- A sliding bed for one conveyor belt, 50 wide, that carries veneer sheets at 90 m/min.
- Datum: the middle of the first cross member, at its top face; distances run along the belt.
- The belt's underside runs 40 above the datum.
- The first cross member is 50 wide and shared: another rail ends on it, 1 short of its middle.
- The second cross member, also 50 wide, has its middle at 2,104.
- An idler pulley of 120 diameter turns at 2,234, its axis 20 below the datum.
- Load is an eighth of a 12 kg sheet, or 150 N from a hand anywhere along the span.
- 480 a year.

The belt needs a flat, smooth track 40 above the cross members, so the rail's height is settled. I take a 50 × 40 × 3 hollow section in S235 and lay it flat, as wide as the belt. Its rolled corners, about 4.5 in radius, keep a sharp edge away from a belt that wanders.

The rail is 2,129 long. It starts at the first member's middle, which leaves it 25 mm of seat, and ends flush with the far side of the second. From there the idler's rim is still more than 45 away.

A hand's 150 N at mid-span bends it by about 1.2 mm, and its own weight by 0.4 mm. A sheet's share hardly counts.

Both ends are sawn square and left open, so no vent hole is needed for welding. But the belt comes off the idler onto the far end, where a sawn top edge would scrape right across its underside. So the outside edge of that end is filed to a radius of 2 before painting, which leaves 1 of the wall's 3 square. It goes all the way round, so that either wide face can lie uppermost. The other end is only deburred. The paint on the top face will wear off under the belt, which does no harm.

CAD program (CadQuery, mm):

```python
"""Lower bed rail.

z runs along the belt from the middle of the first cross member, and y is the rail's height; the origin lies in the middle of the section, 20 above that member's top face.
"""

from math import cos, radians, sin
import cadquery as cq

TUBE_CORNER = 1.5  # outside corner radius, in walls
UCP208 = dict(bore=40, height=49, length=184, bolts=137, width=54, foot=18, bolt=12, slot=(21, 17), ring=53, barrel=49, screw=8)
SLOPE = 6
CONVEYOR_LEG_Y = (3620, 6030, 7200, 9690)
SIDE_RAIL = (60, 80, 4)
BEARING_PAD = (200, 48, 25)
INFEED_S = (-610, 5850)
INFEED_PULLEY = 120
INFEED_H = -SIDE_RAIL[1] - BEARING_PAD[2] - UCP208["height"]
BED_RAIL, BED_CROSS, GUIDE_CROSS = (50, 40, 3), (50, 50, 3), (50, 50, 6)
BED_CLEAR = 62  # from the drive pulley's axis, at the belt's upper end, to the start of the other rail; it doesn't set this rail's length
BED_H = INFEED_H + INFEED_PULLEY / 2 - BED_RAIL[1] / 2
BED_CROSS_H = BED_H - (BED_RAIL[1] + BED_CROSS[1]) / 2
DROP_S = (-465, 5720)
BED_ROUND = 2  # filed round the outside of the end that the belt comes onto


def tube(size, length):
    width, height, wall = size
    outside = cq.Workplane("XY").rect(width, height).extrude(length).edges("|Z").fillet(TUBE_CORNER * wall)
    inside = (
        cq.Workplane("XY")
        .rect(width - 2 * wall, height - 2 * wall)
        .extrude(length)
        .edges("|Z")
        .fillet((TUBE_CORNER - 1) * wall)
    )
    return outside.cut(inside)


BED_CROSS_S = [(y - CONVEYOR_LEG_Y[0] - BED_CROSS_H * sin(radians(SLOPE))) / cos(radians(SLOPE)) for y in CONVEYOR_LEG_Y]
STUD_PLATE_S = DROP_S[1] + GUIDE_CROSS[0] / 2
BED_S = (INFEED_S[0] + BED_CLEAR, round(BED_CROSS_S[2]), STUD_PLATE_S)

rail = tube(BED_RAIL, BED_S[2] - BED_S[1])
end = rail.faces(">Z").val().outerWire()
rail = rail.newObject(end.Edges()).fillet(BED_ROUND)

result = rail
```
